Design the small block that carries one suction cup under a gripper arm and passes vacuum to it. Measure down from the arm's underside, on the cup's axis.

- **Arm:** a groove 8.1 mm wide and 2.5 mm deep runs along it, with a 5.3 mm slot through its floor. An M5 screw comes down through the slot and reaches 5.5 mm below the groove's floor. Users slacken and retighten it to 1.5 N m at every change of work, and the block must not turn.
- **Air fitting:** M5, facing outward along the arm, axis 9 mm down. Its stud enters 2.9 mm under a 7 mm gasket.
- **Cup:** seats 14 mm down and pushes onto a nipple with a 4 mm neck 2 mm long, a 5.4 mm bead 0.8 mm long, and a taper to 3.8 mm at 4 mm.

The cup pulls 8 N at 60 kPa. A snag puts up to 60 N sideways on its lips, 7 mm below the seat. The screw must open no leak. We need 3,000 a year.

Stock 5/16 inch square bar measures 7.94 mm and fits the 8.1 mm groove as it comes, so the bar's own flats stop the block turning. The square runs 2.5 mm up into the groove and bears on its floor.

I chose C360 brass, nickel plated. It cuts quickly at this volume, and its threads stand repeated tightening better than aluminium's. The price is about 7 g a piece.

The nipple is turned on the end of the bar, then the top and side are drilled and tapped. A 2 mm air hole runs up the nipple to the side port and leaves 1 mm of wall at the neck. In a snag the neck sees 60 × 7 / 5.9 mm³ = 71 MPa, which the brass carries.

The top thread is blind. Its drilling stops 7.9 mm below the square's top, 1.1 mm above the air port, so slackening the screw opens no leak. This needs the flat floor that the model shows: at that depth the point of a common 118° drill would reach 1.3 mm further and break into the port. The hole is therefore finished with a flat-ended 4.2 mm drill and threaded with a bottoming tap. The 7 mm gasket seats on the bar's flat side.

The model, in FreeCAD:

```python
"""Holder. The origin is on the cup's seat, with Z up and X outward along the arm; the arm's underside is at z = 14."""

from math import radians, tan
import FreeCAD as App
import Part
from FreeCAD import Vector

M5 = 5
M5_PITCH = 0.8
M5_CORE = 4.2
HOLDER_SCREW = (M5, 8, 8.5, 5, 4)  # tightened to 1.5 N m
DRILL_POINT = 140
PORT_THREAD, PORT_DRILL = 4.2, 5.5  # M5 x 0.8 pneumatic port
PLATE_H = 10
RECESS_DEPTH = 5
GUIDE_DEPTH = 2.5
HOLDER_W, HOLDER_H, HOLDER_PORT_Z = 7.94, 14, 5  # 5/16 inch square bar
HOLDER_TOP = HOLDER_H + GUIDE_DEPTH  # the square runs on into the arm's groove and bears on its floor
ENGAGEMENT = HOLDER_SCREW[1] - (PLATE_H - RECESS_DEPTH - GUIDE_DEPTH)  # of the holder screw
TOP_THREAD, TOP_DRILL = ENGAGEMENT + 1.5 * M5_PITCH, ENGAGEMENT + 3 * M5_PITCH  # blind, 1.1 above the air port
NECK_D, NECK_L, BEAD_D, BEAD_L = 4, 2, 5.4, 0.8  # the 4 mm push-on nipple that the bought cup is made for
STEM_L, STEM_TIP_D, AIR_D = 4, 3.8, 2
OUTWARD, FLIP = App.Rotation(Vector(0, 1, 0), 90), App.Rotation(Vector(1, 0, 0), 180)


def point_length(d, point=DRILL_POINT):
    return d / 2 / tan(radians(point / 2))


def half_section(*points):
    """Half the section of a round shape about Z, from (radius, height) points."""
    corners = [Vector(r, 0, z) for r, z in points]
    return Part.Face(Part.makePolygon(corners + corners[:1]))


def drilling(*steps, point=DRILL_POINT):
    """A drilled hole down from z = 0: (diameter, depth) steps, widest first, ending in the drill's point."""
    points, z = [(0, 0)], 0
    for (d, depth), (next_d, _) in zip(steps, [*steps[1:], (0, 0)]):
        points += [(d / 2, -z), (d / 2, -depth)]
        z = depth + point_length(d - next_d, point)
    return half_section(*points, (0, -z)).revolve(Vector(0, 0, 0), Vector(0, 0, 1), 360)


port = drilling((M5, PORT_THREAD), (M5_CORE, PORT_DRILL))
port.Placement = App.Placement(Vector(HOLDER_W / 2, 0, HOLDER_PORT_Z), OUTWARD)
air = drilling((AIR_D, STEM_L + HOLDER_PORT_Z))
air.Placement = App.Placement(Vector(0, 0, -STEM_L), FLIP)

holder = Part.makeBox(HOLDER_W, HOLDER_W, HOLDER_TOP, Vector(-HOLDER_W / 2, -HOLDER_W / 2, 0))
stem = half_section((0, 0), (NECK_D / 2, 0), (NECK_D / 2, -NECK_L), (BEAD_D / 2, -NECK_L), (BEAD_D / 2, -NECK_L - BEAD_L),
                    (STEM_TIP_D / 2, -STEM_L), (0, -STEM_L)).revolve(Vector(0, 0, 0), Vector(0, 0, 1), 360)
holder = holder.fuse(stem).removeSplitter()
holder = holder.cut(port)
holder = holder.cut(air)
holder = holder.cut(Part.makeCylinder(M5 / 2, TOP_THREAD, Vector(0, 0, HOLDER_TOP - TOP_THREAD)))
holder = holder.cut(Part.makeCylinder(M5_CORE / 2, TOP_DRILL, Vector(0, 0, HOLDER_TOP - TOP_DRILL)))

result = holder.removeSplitter()
Part.show(result)
```
